This frame carries the clamp load in a thermal cycler's lid. In mm: x from the centre plane, y rearward, z above the bench, lid shut.

- Nut at (0, 46): 15.94 journal, its 24 flange pushing up from below with 250 N. A clutch turns above z 204.2.
- Latch: 5 mm cross pin at y -51.5, z 200, held down with 130 N at y -50.5. Its paddle and finger pocket need 87 x 35 at y -26.
- Hinge at y 150, z 183: 5.96 pins, 116 between the cheeks, 120 N. At 95 degrees the lid must stop on 4 mm pins, 10 from the axis, 60 degrees below rearward.
- Heated platen: 8 mm post heads at (±27, 28/64) rise to z 203. Its 70 wide carrier rises to z 200.5.
- M3 from below: guides at (0, -1.5/93.5), liner at (±50.5, -28), (±38, 116).
- Lid cable: runs rearward under the frame, tied to it at (14, 110).

1,500 a year.

The nut pushes up in the middle while latch and hinge hold the ends, so this is a beam. The moment at the nut is 130 x 96.5 = 12,500 N mm. A channel of 2.5 mm S355 with flanges down to z 191.5 has a section modulus of about 210 mm³ there, which gives 60 MPa. A flat plate as stiff as this would be about 6 mm thick, and only 3.7 mm are free between carrier and clutch.

The web lies at z 201.5 to 204, between carrier and clutch. It has 10 mm holes for the post heads and, in its front edge, a notch 90 mm wide and 30.5 mm deep for paddle and finger pocket. The flanges run on past the web at both ends, forward to the latch pin and back as cheeks to the hinge. A nose on each cheek meets the stop pin at 95 degrees.

Laser cutting and folding need no tool of their own. Folding shifts holes a little, so the bearings of nut, hinge and latch are reamed afterwards. Beyond its countersinks the 2.5 mm web keeps nearly four turns of M3, enough for guides and liner without nuts.

The model, in CadQuery:

```python
"""Lid frame. A channel from hinge to latch that takes the thrust of the lead screw"""

import math
import cadquery as cq

BLOCK_Y = 46
PITCH = 9
LID_FRAME_Z = 201.5
LID_FRAME_X = 58
LID_SHEET = 2.5
HINGE_Y = 150
HINGE_Z = 183
OPEN = 95
STOP_D = 4
STOP_ANGLE = -60
FRAME_SCREWS = [(s * x, y) for x, y in ((50.5, -28), (38, 116)) for s in (1, -1)]
POSTS = [(i * PITCH, j * PITCH) for i in (-3, 3) for j in (-2, 2)]  # of the heated platen, from the nut's axis
GUIDES = [(0, -47.5), (0, 47.5)]
COUNTERSINK = 4.2
NUT_D = 16
PIVOT_Y = -51.5
PIVOT_Z = 200
PIVOT_D = 5
DOWN = (0, 0, -1)
RIGHT = (1, 0, 0)
LID_TIE = (14, 110)


def polar(r, angle):
    return r * math.cos(math.radians(angle)), r * math.sin(math.radians(angle))


def hinge(r, angle):
    y, z = polar(r, angle)
    return HINGE_Y + y, HINGE_Z + z


def channel(width, top, radius):
    """A block from the low edge up to top, with its two long upper edges rounded."""
    return (
        cq.Workplane("XY", origin=(0, 43, low))
        .box(width, 162, top - low, centered=(True, True, False))
        .edges("|Y and >Z")
        .fillet(radius)
    )


top, low, edge = LID_FRAME_Z + LID_SHEET, LID_FRAME_Z - 10, LID_FRAME_Z - LID_SHEET
stop = polar(STOP_D / 2, STOP_ANGLE + OPEN + 90)
nose = [(y + stop[0], z + stop[1]) for y, z in (hinge(r, STOP_ANGLE + OPEN) for r in (12, 5))]

# Sheet bent square at an inside radius of one thickness
body = channel(2 * (LID_FRAME_X + LID_SHEET), top, 2 * LID_SHEET).cut(
    channel(2 * LID_FRAME_X, LID_FRAME_Z, LID_SHEET)
)

# Side plates with the hinge and the pivot
plate = cq.Workplane("YZ", origin=(LID_FRAME_X, 0, 0))
side = (
    plate.polyline(
        [(PIVOT_Y, low), (100, low), hinge(7, 255), nose[1], nose[0], hinge(12.5, 80), (130, edge), (PIVOT_Y, edge)]
    )
    .close()
    .extrude(LID_SHEET)
    .edges(cq.selectors.NearestToPointSelector((LID_FRAME_X + LID_SHEET / 2, *nose[0])))
    .fillet(0.6)
    .union(plate.moveTo(HINGE_Y, HINGE_Z).circle(7).extrude(LID_SHEET))
    .union(plate.moveTo(PIVOT_Y, PIVOT_Z).circle(4.3).extrude(LID_SHEET))
    .cut(plate.moveTo(HINGE_Y, HINGE_Z).circle(3.05).extrude(LID_SHEET))
    .cut(plate.moveTo(PIVOT_Y, PIVOT_Z).circle(PIVOT_D / 2 + 0.05).extrude(LID_SHEET))
)
body = body.union(side).union(side.mirror("YZ"))

# Window at the latch end
window = cq.Workplane("XY", origin=(0, -27.5, LID_FRAME_Z + LID_SHEET / 2)).box(90, 40, 4).edges("|Z").fillet(3)
body = body.cut(window)

# Nut, tie slots and posts
upper = cq.Workplane("XY", origin=(0, 0, top))
body = body.copyWorkplane(upper).pushPoints([(0, BLOCK_Y)]).hole(NUT_D)
body = (
    body.copyWorkplane(upper)
    .pushPoints([(LID_TIE[0] + s * 5.5 / 2, LID_TIE[1]) for s in (1, -1)])
    .rect(2.5, 5)
    .cutThruAll()
)
body = body.copyWorkplane(upper).pushPoints([(x, y + BLOCK_Y) for x, y in POSTS]).hole(10)

# Countersunk M3 holes, from the underside of the sheet; y runs backwards on this plane
under = cq.Workplane(cq.Plane((0, 0, LID_FRAME_Z), RIGHT, DOWN))
body = (
    body.copyWorkplane(under)
    .pushPoints([(x, -y) for x, y in FRAME_SCREWS + [(x, y + BLOCK_Y) for x, y in GUIDES]])
    .cskHole(3, COUNTERSINK, 90)
)

result = body
```
